This is the foot of a camera robot arm: it joins the arm's pan drive to a tripod plate. We need 400 a year, for indoor use.

Heights are from its underside. The plate has a Ø129.8 pilot, 4 high, and four M6 threads on Ø118, at 45° to the main axes. The top face lies at 143 and continues as a Ø92 link.

The drive enters from above. Its Ø86.8 flange seats 13.5 below the top, with a Ø74.96 body under it that ends 68.5 below the top. Boards of up to Ø63 hang below that, and their cable tie reaches 97 below the top. Eight M3 screws on Ø81 reach 5.5 past that seat, beside one Ø3 dowel.

A cable gland, M16 × 1.5 with 10 mm of thread and an 18 mm hexagon, enters at height 16, 12° off the main axis. Keep Ø95 clear inside for a loop of wire, and room for a 92 × 42 board lying toward the gland.

Peak twist is 107 N m. Tipping is about 48 N m from the weight at full reach, and at least 107 N m when the shoulder drive above gives its peak torque.

A wide foot, a narrow neck and a hollow middle suit a casting. At 400 a year that means sand, in A356 on a core, turned all over outside and painted.

The foot is Ø138, just enough to surround the bolt circle, and flares in to Ø92. The core follows the flare and leaves about 5.5 mm of wall halfway up. Under the drive's seat the wall thickens into a collar, so the M3 threads have metal.

Each M6 bolt sees 107 / (4 × 0.059) = 453 N sideways, which is light. The bolts stand on 15 mm of boss, in Ø11 counterbores that widen to Ø13 where they leave the flare, so the lip is no knife edge.

A round rim would give the gland no seat, so I mill a flat 67.5 mm from the axis, open at both ends for a spanner. A boss behind it gives the full 10 mm of thread. A shallow mark at the top edge sets the pan zero.

The part in FreeCAD (millimetres):

```python
"""Base. z = 0 is where the tripod plate rests on its bowl, 7 mm below the base's underside."""

import math
import FreeCAD as App
import Part
from FreeCAD import Vector

J1_SEAM = 150
TICK_W, TICK_LENGTH, TICK_DEPTH = 1.5, 6, 0.3  # zero marks on both sides of each seam: a gauge blade lies in both when the arm is upright
TICK_ANGLE = dict(J1=270, J2=90, J3=270, J4=90, J5=270, J6=90)  # round each joint
PITCH = {2: 0.4, 2.5: 0.45, 3: 0.5, 4: 0.7, 5: 0.8, 6: 1, 6.35: 1.27, 8: 1, 10: 1.5, 16: 1.5}  # M8 and M16 fine; 6.35 is 1/4-20
CLEARANCE = {2: 2.4, 2.5: 2.9, 3: 3.4, 4: 4.5, 5: 5.5, 6: 6.6}
CAP_HEAD = {2: 3.8, 2.5: 4.5, 3: 5.5, 4: 7, 5: 8.5, 6: 10, 6.35: 9.5}  # ISO 4762; 6.35: ASME B18.3
PRESS = 0.02
LEAD_IN = 0.5  # chamfers
BEARING_BACK = -3
RECESS = -13.5
SEAT_DEPTH = 24

link_d, housing_d = 92, 75
mount_pcd, mount_m, mount_screws = 81, 3, 8
seat_edge = LEAD_IN
recess_d = mount_pcd + CAP_HEAD[mount_m] + 0.5

MOUNT_LENGTH = 16
MOUNT_DOWEL_SEAT = 6
FOOT_D, RIM_TOP = 138, 37
FLARE = ((51, 85, 120), (46, J1_SEAM, 430))  # radius, height, and the arc that leads there
BASE_ROOM = ((61, 35), (51, 58), (45.5, 85), (42, 112), (41.5, J1_SEAM - SEAT_DEPTH))
BOLT_PCD, BOLT_ANGLES, POCKET_D, POCKET_FLOOR = 118, (45, 135, 225, 315), 13, 26
POCKET_STEP, COUNTERBORE_D = 43, 11  # a pocket narrows where it leaves the flare, so that its lip is no knife edge
GLAND_HEIGHT, GLAND_SEAT, GLAND_WALL, GLAND_BOSS_W = 23, 67.5, 10, 32  # the gland stands on a flat across the rim, free for a spanner
INLET_TURN = -12  # gland and base board lie on one line, so far round from the base's x
ADAPTER_T = 7
PILOT_D = 130
PILOT_TOP = 11

ORIGIN, Z_AXIS = Vector(0, 0, 0), Vector(0, 0, 1)


def polar(r, angle, z=0):
    return Vector(r * math.cos(math.radians(angle)), r * math.sin(math.radians(angle)), z)


def spaced(count, start=0):
    """Angles of an even ring; start is counted in steps."""
    return [(k + start) * 360 / count for k in range(count)]


def corners(profile):
    """A turned profile as (r, z, arc). Its points are (r, z), (r, z, chamfer) or (r, z, 0, radius of the arc that leads there)."""
    out = []
    for before, point, after in zip(profile[-1:] + profile[:-1], profile, profile[1:] + profile[:1]):
        r, z, size, arc = (*point, 0, 0)[:4]
        if not size:
            out.append((r, z, arc))
            continue
        for other in (before, after):
            length = math.dist(other[:2], (r, z))
            out.append((r + (other[0] - r) * size / length, z + (other[1] - z) * size / length, 0))
    return out


def half_section(profile):
    """The face of a profile in the XZ plane, to revolve about Z."""
    points = corners(profile)
    edges = []
    for (r0, z0, _), (r, z, arc) in zip(points[-1:] + points[:-1], points):
        start, end = Vector(r0, 0, z0), Vector(r, 0, z)
        if arc:
            chord = math.dist((r0, z0), (r, z))
            sagitta = arc - math.sqrt(arc ** 2 - chord ** 2 / 4)
            middle = (start + end) * 0.5 + Vector(z0 - z, 0, r - r0) * (sagitta / chord)
            edges.append(Part.Arc(start, middle, end).toShape())
        else:
            edges.append(Part.LineSegment(start, end).toShape())
    return Part.Face(Part.Wire(edges))


def revolved(profile, turn=0):
    """A turned shape about Z; its seam lies at the angle turn."""
    return half_section(profile).revolve(ORIGIN, Z_AXIS, 360).rotated(ORIGIN, Z_AXIS, turn)


def slot(length, width, height):
    """A slot along x, centred on the origin; length is over all."""
    x, y = (length - width) / 2, width / 2
    wire = Part.Wire([
        Part.LineSegment(Vector(-x, -y, 0), Vector(x, -y, 0)).toShape(),
        Part.Arc(Vector(x, -y, 0), Vector(x + y, 0, 0), Vector(x, y, 0)).toShape(),
        Part.LineSegment(Vector(x, y, 0), Vector(-x, y, 0)).toShape(),
        Part.Arc(Vector(-x, y, 0), Vector(-x - y, 0, 0), Vector(-x, -y, 0)).toShape(),
    ])
    return Part.Face(wire).extrude(Vector(0, 0, height))


def hole(kind, at, along, d, depth, through=False):
    """What one hole takes away; a blind one ends in the drill's point. kind: "drill", "tap" or "ream"; depth: of the full size."""
    core = {"drill": d, "tap": d - PITCH.get(d, 0), "ream": d - 0.2}[kind]
    core = round(core * 20 + 0.01) / 20
    spare = {"drill": 0, "tap": 1.5 * PITCH.get(d, 0) + 0.2, "ream": 0.6}[kind]
    if through:
        end = [(d / 2, depth + 0.3), (0, depth + 0.3)]
    else:
        drilled = depth + spare
        step = [(core / 2, depth), (core / 2, drilled)] if drilled > depth else []
        end = [(d / 2, depth), *step, (0, drilled + 0.3 * core)]
    tool = revolved([(0, -0.5), (d / 2, -0.5), *end])
    tool.Placement = App.Placement(at, App.Rotation(Z_AXIS, along))
    return tool


def hole_ring(kind, pcd, angles, z, way, d, depth, **more):
    """Holes along the axis, from the face at z."""
    return [hole(kind, polar(pcd / 2, a, z), Vector(0, 0, way), d, depth, **more) for a in angles]


def dowel_angle():
    return spaced(mount_screws, 0.5)[1]


def tick(d, angle, level):
    """The zero mark on a link's skin, across the seam."""
    mark = slot(2 * TICK_LENGTH, TICK_W, 4)
    mark.Placement = App.Placement(Vector(d / 2 - TICK_DEPTH, 0, level), App.Rotation(Vector(0, 1, 0), 90))
    return mark.rotated(ORIGIN, Z_AXIS, angle)


def seat_cut():
    """The recess and the pilot bore for a module."""
    return revolved([(0, 1), (recess_d / 2 + seat_edge, 1), (recess_d / 2 + seat_edge, 0), (recess_d / 2, -seat_edge), (recess_d / 2, RECESS),
                     (housing_d / 2, RECESS, LEAD_IN), (housing_d / 2, -SEAT_DEPTH - 1), (0, -SEAT_DEPTH - 1)]).translated(Vector(0, 0, J1_SEAM))


def seat_holes():
    floor = J1_SEAM + RECESS
    return [*hole_ring("tap", mount_pcd, spaced(mount_screws), floor, -1, mount_m, MOUNT_LENGTH + RECESS - BEARING_BACK + 1),
            *hole_ring("ream", mount_pcd, [dowel_angle()], floor, -1, mount_m - PRESS, MOUNT_DOWEL_SEAT)]


def base_profile():
    """As turned: the outside, and the recess for the adapter's pilot."""
    return [(0, PILOT_TOP), (PILOT_D / 2, PILOT_TOP), (PILOT_D / 2, ADAPTER_T, LEAD_IN), (FOOT_D / 2, ADAPTER_T, LEAD_IN), (FOOT_D / 2, RIM_TOP),
            *[(r, z, 0, arc) for r, z, arc in FLARE], (0, J1_SEAM)]


def base_room():
    """What the core leaves hollow: it follows the flare, past the bolts' and the gland's bosses."""
    neck = housing_d / 2 - 2
    room = revolved([(0, ADAPTER_T - 3), (BASE_ROOM[0][0] + 1, ADAPTER_T - 3), *BASE_ROOM, (neck, J1_SEAM - SEAT_DEPTH + 2),
                     (neck, J1_SEAM + 3), (0, J1_SEAM + 3)], BOLT_ANGLES[0])
    height = J1_SEAM / 2 + 10
    boss = slot(16 + POCKET_D + 8, POCKET_D + 8, height).translated(Vector(BOLT_PCD / 2 + 8, 0, 0))
    bosses = [boss.rotated(ORIGIN, Z_AXIS, a) for a in BOLT_ANGLES]
    gland_boss = Part.makeBox(2 * GLAND_WALL + 4, GLAND_BOSS_W, height, Vector(GLAND_SEAT - GLAND_WALL, -GLAND_BOSS_W / 2, 0))
    bosses.append(gland_boss.rotated(ORIGIN, Z_AXIS, 180 + INLET_TURN))
    return room.cut(bosses)


def gland_hole():
    return hole("tap", polar(GLAND_SEAT, 180 + INLET_TURN, GLAND_HEIGHT), polar(1, INLET_TURN), 16, GLAND_WALL, through=True)


def base_holes():
    return [*seat_holes(),
            *hole_ring("drill", BOLT_PCD, BOLT_ANGLES, PILOT_TOP, 1, CLEARANCE[6], POCKET_FLOOR - PILOT_TOP, through=True),
            gland_hole()]


base = revolved(base_profile(), 180 + INLET_TURN)
base = base.cut(base_room()).cut(seat_cut())
for d, floor in ((POCKET_D, POCKET_STEP), (COUNTERBORE_D, POCKET_FLOOR)):
    pocket = Part.makeCylinder(d / 2, J1_SEAM, Vector(BOLT_PCD / 2, 0, floor))
    base = base.cut([pocket.rotated(ORIGIN, Z_AXIS, a) for a in BOLT_ANGLES])
gland_flat = Part.makeBox(FOOT_D, 2 * FOOT_D, J1_SEAM + 10, Vector(-GLAND_SEAT - FOOT_D, -FOOT_D, -5))
base = base.cut(gland_flat.rotated(ORIGIN, Z_AXIS, INLET_TURN))
base = base.cut([*base_holes(), tick(link_d, TICK_ANGLE["J1"], J1_SEAM)])

result = base
Part.show(result)
```
